Case half for one 17.8 mm pole of a two-pole 50 A DC breaker. Datum, in mm: x from the pole's middle, y from the rail's middle, z from the back.
- A cover closes it from +x.
- Hook a 35 x 7.5 rail, 1 thick, at y −17.5.
- Guide a rail clip, 10 wide, that grips the rail's +y edge and slides 2.2 along y.
- Seat the carrier's opening spring, 4.6 in diameter, at x −4.9, y −15, z 37.5.
- Seat 2 x 14 shafts at (y, z) = (−7, 46) and (9.5, 62.6), solenoid at z 37.5, magnet at (−11, 13), arc chute at (16, 16.2).
- House M5 wire terminals at y ±32.3.
- Pass 2 mm rivets at (±18.7, 61.6), (±25.8, 41.5), (±35, 13).
- Show a flag at x 4.3, y −10.3.
- Reach a set screw from −y at x −2.8, z 5.6.
- Accept a 9.4 bayonet plug at (13.7, 55.5).
- Stop the carrier at y 0.8, x −4.5 to −2.5: an estimated 90 N.
- Front passes a 46 slot.
- 1000 V, arcs, 60 °C.
- 500,000 a year.

This half seats the works, insulates them and hooks the rail. I mould it in flame-retardant PA6 with a 1.2 mm side wall, so ribs, bosses and hook come in one shot.

Below the shoulders it ends at the pole's middle. The seam halves the wire mouths, which then need no slides. The nose spans the full width, so the flag window lies whole in one wall. That window and the calibration hole do need slides. The link runs only on the +x side, so this half's cheek has no room cut for it. Such a cut would bite about 0.8 mm into the underside of the roof beside the handle's opening, an undercut that neither slide frees.

The shaft holes are 2.0 mm, size for size, so the shafts stand upright for the cover.

The carrier strikes a rib 2.2 mm thick that runs from z 52 to 59.75. A brace behind it leaves 1.9 mm of lever: 90 × 1.9 / 6.3 = 27 MPa. Dry nylon at room temperature bears 80 MPa, but moist nylon, or dry nylon at 60 °C, yields at about 45. Without the brace the lever is 4 mm and the stress 57 MPa, some 12 over. A braced rib that began at z 56 would be as far over: 90 × 1.9 / 3.0 = 57 MPa.

A 0.9 mm lip reaches 8.1 mm across the seam along the back, which lengthens the surface path to the rail.

CAD program (build123d, mm):

```python
"""Outer base."""

from math import atan2, cos, degrees, dist, radians, sin, tan
from build123d import *

CUT = Mode.SUBTRACT
DRAFT = 0.5
PLAY = 0.1
WALL = 1.2
LEAD_IN = 0.4
PITCH = 17.8
HALF, SIDE, FLOOR = PITCH / 2, 8.7, 7.5  # x of the raised band, of the side, and of the side's inner face
FOOT, END, NOSE, SHOULDER, TOP = 37, 39, 22.5, 44, 65
NOSE_RADII, REBATE, EDGE = (3, 1.2), 0.65, 0.4
END_PROFILE = [(FOOT, 0), (FOOT, 9.7), (END, 17.3), (END, 24.7), (40.1, 27.2), (40.1, 31.2), (END, 33.7), (END, SHOULDER)]
BAND, BAND_RADIUS = [(41, 17.3), (31.5, 17.3), (26, 11)], 7
LABEL, LABEL_DEPTH = (-12.5, 43.3, 8.4, 53.1), 0.2
RAIL, RAIL_FLOOR, RAIL_LIP = 35.3 / 2, 5.1, 3.9  # EN 60715 top-hat rail 35 x 7.5
HOOK_REACH, CLIP_FOOT = 1.3, 20.1
RIVETS = [(s * y, z) for y, z in [(18.7, 61.6), (25.8, 41.5), (35, 13)] for s in (-1, 1)]
RIVET_D = 2
RIVET_SEAT = 7.6
RIVET_BOSS = 2.6
COUNTERBORE = 3.6
WINDOW, WINDOW_SIZE = (4.3, -10.3), (4.8, 1.9)
PLUG = (13.7, 55.5)
PLUG_D = 9.4
PLUG_T = 1.6
LEDGE_D, LEDGE_T, LUG_W = 7.8, 0.8, 3  # bayonet of the plug
CHEEK_R, CHEEK_IN, CHEEK_OUT = 7, 5.15, 8.2
BOSS_X, BOSS_D, SHAFT_D, SHAFT_L = 5.1, 4.2, 2, 14
ARROW = [(-2.4, -2.3), (2.4, -2.3), (4.2, 0), (2.4, 2.3), (-2.4, 2.3)]
EXHAUST, EXHAUST_W = (34, 7, 38, 9.4), 8
BACK_T, LAP_T, BACK_LAP, LAP_END, SLEEVE_LAP, SLEEVE_OD = 1.7, 0.9, 8.1, 33, 6.5, 3.7  # the back wall, and the laps across the seam
TERMINAL, SCREW_HOLE, DISH_W, DISH_DEPTH, ROOF = 32.3, 6.8, 12.2, 0.8, 42.3
MOUTH, FUNNEL = (3.9, 18.6), (5.1, 17.7)  # half width and sill, inside and outside
TONGUE_Z = 27.6
COPPER_T = 1.2
NECK_W = 6.2
EAR_Z = 30
NOTCHES = [((37.9, EAR_Z, 41, 31.8), 4.4), ((36, 26, 41, 29.7), NECK_W / 2 + PLAY), ((37.9, 29, 41, 31), NECK_W / 2 + PLAY)]
HANDLE = (9.5, 62.6)
DRUM_R = 6.5
DRUM_W = 9.8
DRUM_GAP = 6.55  # half the length of its opening
MAIN = (-7, 46)
LINK_ROOM = [(1, 63.3), (4.7, 66), (6, 63.3)]
FLAG_ROOM = 4
TRIP_ANGLE = 9
TRIP_PIN = (9.9, 3.8)
TRIP_BAR_D = 3
CARRIER_SWING = 32
SPRING_Y = -8
SHELF_Z = 4.5
TAIL_Z = -4.5
SEAT_Z = -8.5
WELD_ROOM = 3  # the opening spring's seat ends this far from the pole's middle, clear of the welds on the contact arm
SPRINGS = {"Opening spring": (0.6, 4.6, 9, 16.3, SHELF_Z - SEAT_Z), "Contact spring": (0.7, 4.2, 6, 10.8, SHELF_Z - TAIL_Z),  # 10 to 13 N at the tip
           "Trip spring": (0.25, 3, 12, 11, SHELF_Z - TAIL_Z), "Plunger spring": (0.25, 2.4, 12, 12.3, 8.1), "Clip spring": (0.4, 2.6, 10, 11.5, 10)}
OPENING_X = -4.9
HANDLE_SPRING = (0.5, 2.6, 0.6, 2745, 9, 4.7)
FRONT, AXIS_Z = 1, 37.5  # face of fixed contact and yoke; axis of the solenoid
ADJUSTER = (-2.8, 5.6)
ADJUSTER_HOLE = 3.6
YOKE_T = 1
BOBBIN_D = 7.2
CORE_L = 5
PLUNGER_L = 9.4
STROKE = 3.7
BOBBIN_L = CORE_L + STROKE + PLUNGER_L + 1
BOBBIN_END, BOBBIN_SEAT = FRONT + YOKE_T + BOBBIN_L, AXIS_Z - (BOBBIN_D + PLAY) / 2
CHUTE = (16, 16.2)
FIBRE_H = 16.4
MAGNET = (-11, 13)
MAGNET_L = 10
POLE_T = 1
POLE_PLATE = [(-3.3, -3.3), (13.5, -3.3), (13.5, 8), (8.5, 8), (8.5, 17), (1, 17), (-3.3, 4)]  # 5.5 short of the chute
FENCE_T, PEGS, PEG_D = 1, [(-4, 16.5), (16.2, 2)], 2  # the rear peg stands in the eye of the braids' loops
CLIP_W = 10
CLIP_Z = 1.2
CLIP_WEB = 2.3
WEDGE_W = 2
CLIP_SPRING, CLIP_GATE = (24, 3.7), 34
TERMINAL_RIBS = [(26.9, 16.5, 28.1, 26.95), (26.9, 28.25, 28.1, 41), (26.9, 16.5, 38.2, 17.7), (36.5, 29.6, 38.2, 33)]
RIBS = [(10, 25.85, 27.5, 26.95), (7, 45.3, 14, 46.5), (29, 6, 30.2, 13.5), (24.2, 7.9, 26.8, 9.2), (25.6, 6, 26.8, 9.2),
        (BOBBIN_END + PLAY, BOBBIN_SEAT - WALL, BOBBIN_END + WALL + PLAY, 39.5), (17.5, BOBBIN_SEAT - WALL, BOBBIN_END + WALL, BOBBIN_SEAT)]
CHUTE_SEATS = [(CHUTE[0] - 4, CHUTE[1] + s * (FIBRE_H / 2 + 2 * PLAY), CHUTE[0] + 4, CHUTE[1] + s * (FIBRE_H / 2 + 2)) for s in (-1, 1)]
PADS = {6.2: [(s * TERMINAL + y - 0.5, 17.5, s * TERMINAL + y + 0.5, 39) for s in (-1, 1) for y in (-2.6, 2.6)] + CHUTE_SEATS,  # by the x of their tops
        5.1: [(0, 41, 2, 42.2), (15.7, 41, 17.7, 42.2), (6.7, 8, 7.9, 23), (3, 13.5, 7, 16.5), (24.2, 9, 25.3, 23)],
        4.1: [(s * 36.5, 17.5, s * 38.2, 21) for s in (-1, 1)],
        3.8: [(-0.25, 23.8, 0.95, 35), (0, 23.8, 3, 24.95), (2.25, 23.8, 3.45, 27.3), (-25.2, 8, -24, 24), (-28.1, 8, -26.9, 17)]
        + [(s * 26.9, 26, s * 28.1, 29) for s in (-1, 1)]}
STOP_RIB = (0.8, 52, 3, HANDLE[1] - HANDLE_SPRING[1] - HANDLE_SPRING[0] / 2)  # for an outer half: in an inner one the trip pin sweeps below z 56
BRACE_X, BRACE_END = 5.4, 8.5  # it runs under the handle's drum, and takes the carrier's blow on the stop rib


def at_angle(radius, angle, about=(0, 0)):
    return about[0] + radius * cos(radians(angle)), about[1] + radius * sin(radians(angle))


def shifted(point, by):
    return point[0] + by[0], point[1] + by[1]


def bearing(point, start=(0, 0)):
    return degrees(atan2(point[1] - start[1], point[0] - start[0]))


def turned(point, angle, about=(0, 0)):
    return at_angle(dist(point, about), bearing(point, about) + angle, about)


def layer(start, end, mode=Mode.ADD, true_at=None, plane=Plane.YZ, angle=DRAFT):
    """Sketch on the plane, extruded from start to end; it narrows that way by the draft angle. A loop runs it once, and draws the sketch."""
    with BuildSketch(plane.offset(start), mode=Mode.PRIVATE) as profile:
        yield profile
    neutral = Plane(plane.offset(start if true_at is None else true_at).origin, z_dir=plane.z_dir * (end - start))
    solids = extrude(profile.sketch, end - start, mode=Mode.PRIVATE).solids()
    add([s.draft(s.faces() - s.faces().filter_by(plane), neutral, angle) if angle else s for s in solids], mode=mode)


def boxes(*spans, radius=0, mode=Mode.ADD):
    for y0, z0, y1, z1 in spans:
        with Locations(((y0 + y1) / 2, (z0 + z1) / 2)):
            size = abs(y1 - y0), abs(z1 - z0)
            RectangleRounded(*size, radius, mode=mode) if radius else Rectangle(*size, mode=mode)


def discs(diameter, *centres, mode=Mode.ADD):
    with Locations(*centres or [(0, 0)]):
        Circle(diameter / 2, mode=mode)


def both_ends(spans):
    return [(s * y0, z0, s * y1, z1) for y0, z0, y1, z1 in spans for s in (-1, 1)]


def body_outline():
    hook = [(-RAIL, RAIL_FLOOR), (-RAIL, RAIL_LIP), (HOOK_REACH - RAIL, RAIL_LIP), (HOOK_REACH - RAIL, 1.3), (-RAIL, 0)]
    foot = [(CLIP_FOOT + 1.5, 0), (CLIP_FOOT, 1.5), (CLIP_FOOT, RAIL_FLOOR)]
    Polygon(*END_PROFILE, *[(-y, z) for y, z in END_PROFILE[::-1]], *hook[::-1], *foot[::-1], align=None)
    fillet([v for v in vertices() if v.Y in (0, SHOULDER)], 0.8)


def nose_outline(inset=0):
    boxes((inset - NOSE, SHOULDER - 1, NOSE - inset, TOP - inset))
    for y, radius in zip((-NOSE, NOSE), NOSE_RADII):
        fillet(vertices().sort_by_distance((y, TOP, 0))[0], radius - inset)


def room_outline():
    (nose_y, nose_z), (mid_y, mid_z), inside = RIVETS[1], RIVETS[3], WALL + PLAY
    corners = (nose_y - RIVET_BOSS, nose_z - RIVET_BOSS), (mid_y - RIVET_BOSS, mid_z - RIVET_BOSS)
    wall = [(FOOT - inside, 9.9), (END - inside, 17.5), (END - inside, ROOF), (mid_y + RIVET_BOSS, ROOF), (mid_y + RIVET_BOSS, mid_z - 1),
            (mid_y + 1.8, corners[1][1]), corners[1], (corners[1][0], SHOULDER - inside), (NOSE - inside, SHOULDER - inside),
            (NOSE - inside, corners[0][1]), corners[0], (corners[0][0], TOP - inside)]
    back = [(inside - FOOT, BACK_T), (-RAIL - BACK_T, BACK_T), (-RAIL - BACK_T, RAIL_FLOOR + BACK_T), (FOOT - inside, RAIL_FLOOR + BACK_T)]
    Polygon(*wall, *[(-y, z) for y, z in wall[::-1]], *back, align=None)
    for side, (y, z), radius in (-1, corners[0], FLAG_ROOM), (-1, corners[1], RIVET_BOSS), (1, corners[1], RIVET_BOSS):
        fillet(vertices().sort_by_distance((side * y, z, 0))[0], radius)
    discs(2 * RIVET_BOSS, *RIVETS[4:], mode=CUT)


def pole_outline(margin=0, at=(0, 0)):
    Polygon(*[shifted(p, at) for p in POLE_PLATE], align=None)
    if margin:
        offset(amount=margin, kind=Kind.INTERSECTION)
    fillet(vertices(), 1)


def mouth_outline(half_width, sill):
    slope, top = half_width * tan(radians(DRAFT)), TONGUE_Z - COPPER_T / 2
    Polygon((0, sill), (0, top), (-half_width, top - slope), (-half_width, sill + slope), align=None)
    fillet(vertices().sort_by_distance((-half_width, sill, 0))[0], 1)


def terminal_openings():
    """Wire mouths, screw holes in their dishes and notches for the tongues' lips, at both ends."""
    with BuildPart() as openings:
        for y, size in (END - WALL, MOUTH), (END, FUNNEL):
            with BuildSketch(Plane.XZ.offset(y)):
                mouth_outline(*size)
        loft()
        for profile in layer(END - WALL, END - 2, plane=Plane.XZ, angle=0):
            mouth_outline(*MOUTH)
        for profile in layer(END, END + 2, plane=Plane.XZ, angle=0):
            mouth_outline(*FUNNEL)
        for profile in layer(0.4, -DISH_DEPTH, true_at=0, plane=Plane.XY.offset(SHOULDER).rotated((0, DRAFT, 0)), angle=60):
            SlotCenterPoint((0, -END), (0, -TERMINAL), DISH_W)
        with Locations((0, -TERMINAL, SHOULDER)):
            Cylinder(SCREW_HOLE / 2, 5)
        mirror(about=Plane.XZ)
        for notch, half_width in NOTCHES:
            for profile in layer(0, -half_width):
                boxes(*both_ends([notch]))
    return openings.part


def shaft_boss(centre, is_base):
    """The shaft sits in the base without play, so that it stands upright for the cover."""
    for profile in layer(-FLOOR, -BOSS_X):
        discs(BOSS_D, centre)
    for profile in layer(-BOSS_X, -SHAFT_L / 2 - 2 * PLAY, CUT, angle=0):
        discs(SHAFT_D if is_base else SHAFT_D + PLAY, centre)
    chamfer(edges().filter_by(GeomType.CIRCLE).sort_by_distance((-BOSS_X, *centre))[0], LEAD_IN)


def half_shell(is_base, inner):
    """What base and cover share, drawn as the -x half. An inner half lies against the other pole."""
    with BuildPart() as shell:
        for profile in layer(0, -SIDE):
            body_outline()
        for profile in layer(SIDE if is_base else -FLOOR, -SIDE, true_at=0 if is_base else None):
            nose_outline(0 if is_base else REBATE + PLAY)
        fillet(faces().sort_by(Axis.X)[0].edges(), EDGE)
        with BuildSketch(mode=Mode.PRIVATE) as band:
            Polygon(*BAND, *[(-y, z) for y, z in BAND[::-1]], (-BAND[0][0], -1), (BAND[0][0], -1), align=None)
            fillet(vertices().filter_by_position(Axis.X, -END, END), BAND_RADIUS)
        for profile in layer(0, -HALF):
            body_outline()
            add(band.sketch, mode=Mode.INTERSECT)
        for profile in layer(0, WEDGE_W + 0.4 - CLIP_W / 2):  # ledge that bounds the rail recess
            boxes((RAIL, RAIL_LIP + PLAY, CLIP_FOOT + 1, RAIL_FLOOR + 0.5))
        for profile in layer(SIDE, -FLOOR, CUT, true_at=-FLOOR):
            room_outline()

        with BuildPart():  # ribs, pads and bosses that seat the inner pieces
            for profile in layer(-FLOOR, WALL + LEAD_IN - MAGNET_L / 2, angle=0):
                discs(PEG_D, *[shifted(p, MAGNET) for p in PEGS])
            chamfer(edges().group_by(Axis.X)[-1], LEAD_IN)
            shaft_boss(MAIN, is_base)
            for profile in layer(-FLOOR, -MAGNET_L / 2):  # fence that shuts the pole plate in under its shield
                pole_outline(FENCE_T, MAGNET)
            for margin, x in (PLAY, -MAGNET_L / 2 - POLE_T - PLAY / 2), (-0.5, -FLOOR):
                for profile in layer(-MAGNET_L / 2, x, CUT):
                    pole_outline(margin, MAGNET)
            for x, pads in PADS.items():
                for profile in layer(-FLOOR, -x):
                    boxes(*pads)
            for profile in layer(-FLOOR, 0):
                boxes(*both_ends(TERMINAL_RIBS), *RIBS)

        add(terminal_openings(), mode=CUT)
        with BuildPart(mode=CUT):
            for profile in layer(0, -CLIP_W / 2 - 2 * PLAY, true_at=-CLIP_W / 2):  # guide of the rail clip
                boxes((CLIP_FOOT - 1, CLIP_Z - 2 * PLAY, CLIP_GATE, RAIL_LIP + PLAY / 2), (CLIP_GATE, CLIP_Z - 2 * PLAY, END, CLIP_WEB + PLAY))
            for profile in layer(0, -FLOOR):
                boxes((CLIP_SPRING[0] - 2, CLIP_WEB, CLIP_GATE, RAIL_FLOOR))
            for profile in layer(0, -EXHAUST_W / 2):
                boxes(EXHAUST)
            if inner:  # slot of the trip pin
                for profile in layer(-FLOOR, -HALF, angle=0):
                    ends = [shifted(turned(TRIP_PIN, a), MAIN) for a in (-TRIP_ANGLE, 0, CARRIER_SWING)]
                    SlotArc(Edge.make_three_point_arc(*ends), TRIP_BAR_D + 0.8)
            else:
                for profile in layer(-HALF, -RIVET_SEAT, true_at=-RIVET_SEAT, angle=8):
                    discs(COUNTERBORE, *RIVETS)
                for profile in layer(-HALF, LABEL_DEPTH - SIDE, angle=0):
                    boxes(LABEL, radius=0.8)
        if inner:  # pads that take the rivets' pull
            for profile in layer(EDGE - SIDE, -HALF, angle=0):
                discs(COUNTERBORE, *RIVETS[:4])
    return shell.part


def rivet_holes():
    for profile in layer(HALF, -HALF, CUT, true_at=-HALF):
        discs(RIVET_D + 1.5 * PLAY, *RIVETS)


def cheek(is_base):
    """Hollow cheek beside the handle's drum, with its hole for the pin of a lock-off clip."""
    with BuildPart(mode=Mode.PRIVATE) as dome:
        for profile in layer(-CHEEK_IN, -CHEEK_OUT):
            discs(2 * CHEEK_R, HANDLE)
        fillet(faces().sort_by(Axis.X)[0].edges(), 0.6)
        for profile in layer(0, -HALF, Mode.INTERSECT, angle=0):
            boxes((HANDLE[0] - DRUM_GAP, TOP - 0.3, HANDLE[0] + DRUM_GAP, TOP + CHEEK_R))
    add(dome.part)
    for profile in layer(-CHEEK_IN, 1 - CHEEK_OUT, CUT):
        discs(2 * (CHEEK_R - 1), HANDLE)  # no link room on this side: it would undercut the roof
    shaft_boss(HANDLE, is_base)
    for profile in layer(-HALF, -CHEEK_IN, CUT, angle=0):
        discs(1, (HANDLE[0], TOP + 2.7))


def rivet_sleeves(play):
    """They reach across the seam into the cover, and keep the terminals over 8 from the rivets."""
    discs(SLEEVE_OD + 3 * play, *RIVETS[2:4])
    discs(SLEEVE_OD + 6 * play, *RIVETS[4:])


def back_lip(play):
    """It laps the seam along the back and round the fixed hook, into a groove of the cover: 14 of creepage to the rail."""
    outer, inner = BACK_T - LAP_T - play, BACK_T + 4 * play
    Polygon((LAP_END + play, RAIL_FLOOR + outer), (LAP_END + play, RAIL_FLOOR + inner), (-RAIL - inner, RAIL_FLOOR + inner), (-RAIL - inner, inner),
            (-LAP_END - play, inner), (-LAP_END - play, outer), (-RAIL - outer, outer), (-RAIL - outer, RAIL_FLOOR + outer), align=None)


def adjuster_hole(mode):
    for profile in layer(FOOT + 1, FOOT - 2, mode, plane=Plane.XZ, true_at=FOOT):
        discs(ADJUSTER_HOLE, ADJUSTER)


def flag_window(mode):
    for profile in layer(TOP + 1, TOP - 2, mode, plane=Plane.XY, true_at=TOP):
        with Locations(WINDOW):
            SlotOverall(*WINDOW_SIZE)


def arrow_recess(mode=CUT, reach=1):
    for profile in layer(FOOT + reach, FOOT - 0.3, mode, plane=Plane.XZ, true_at=FOOT):
        with Locations(ADJUSTER):
            Polygon(*ARROW, align=None)
            fillet(vertices().group_by(Axis.X)[0], 2)


inner = False

with BuildPart() as base:
    add(half_shell(True, inner))
    for profile in layer(SIDE, 0, CUT, true_at=0):
        boxes((-END, 0, END, SHOULDER + PLAY / 2))
    for profile in layer(0, BACK_LAP):
        back_lip(0)
    for profile in layer(0, SLEEVE_LAP):
        rivet_sleeves(0)
    rivet_holes()
    for profile in layer(SIDE, FLOOR, CUT):
        nose_outline(REBATE)
    for profile in layer(FLOOR, RIVET_SEAT - WALL, CUT):  # room for the cover's bosses
        boxes(*both_ends([(15, 58, NOSE - WALL, TOP - WALL)]), radius=1.5)
    for profile in layer(SIDE, -CHEEK_IN, CUT, true_at=-CHEEK_IN):
        boxes((HANDLE[0] - DRUM_GAP, HANDLE[1], HANDLE[0] + DRUM_GAP, TOP + 1))
        discs(2 * DRUM_R + 0.7, HANDLE)
    for profile in layer(SIDE, DRUM_W / 2, CUT):
        Polygon(*LINK_ROOM, align=None)
    cheek(True)
    flag_window(CUT)
    for profile in layer(TOP + 0.2, TOP - 0.4, CUT, plane=Plane.XY, true_at=TOP - 0.3, angle=45):
        with Locations(WINDOW):
            SlotOverall(*WINDOW_SIZE)

    # Carrier stop with its brace, and seat of the opening spring
    spring_r = SPRINGS["Opening spring"][1] / 2 + PLAY
    for profile in layer(-FLOOR, OPENING_X + spring_r):
        boxes(STOP_RIB)
    for profile in layer(-FLOOR, -WELD_ROOM):
        with Locations(shifted((SPRING_Y, SEAT_Z), MAIN)):
            boxes((-spring_r, -WALL, spring_r, 0), *both_ends([(spring_r, -3, spring_r + WALL, 1.5)]))
    for profile in layer(-FLOOR, -BRACE_X):
        boxes((*STOP_RIB[:2], BRACE_END, STOP_RIB[3]))

    # Calibration hole in its arrow-shaped recess
    adjuster_hole(CUT)
    arrow_recess()
    if not inner:  # coupling opening for an auxiliary switch
        for profile in layer(-FLOOR, PLUG_T + LEDGE_T - SIDE):
            discs(PLUG_D + 2, PLUG)
        for profile in layer(-HALF, PLUG_T - SIDE, CUT, angle=0):
            discs(PLUG_D, PLUG)
        for profile in layer(-HALF, PLUG_T + LEDGE_T - SIDE, CUT, angle=0):
            with Locations(PLUG):
                Rectangle(PLUG_D + 1, LUG_W + 0.4)
                discs(PLUG_D, mode=Mode.INTERSECT)
                discs(LEDGE_D)

result = base.part
```
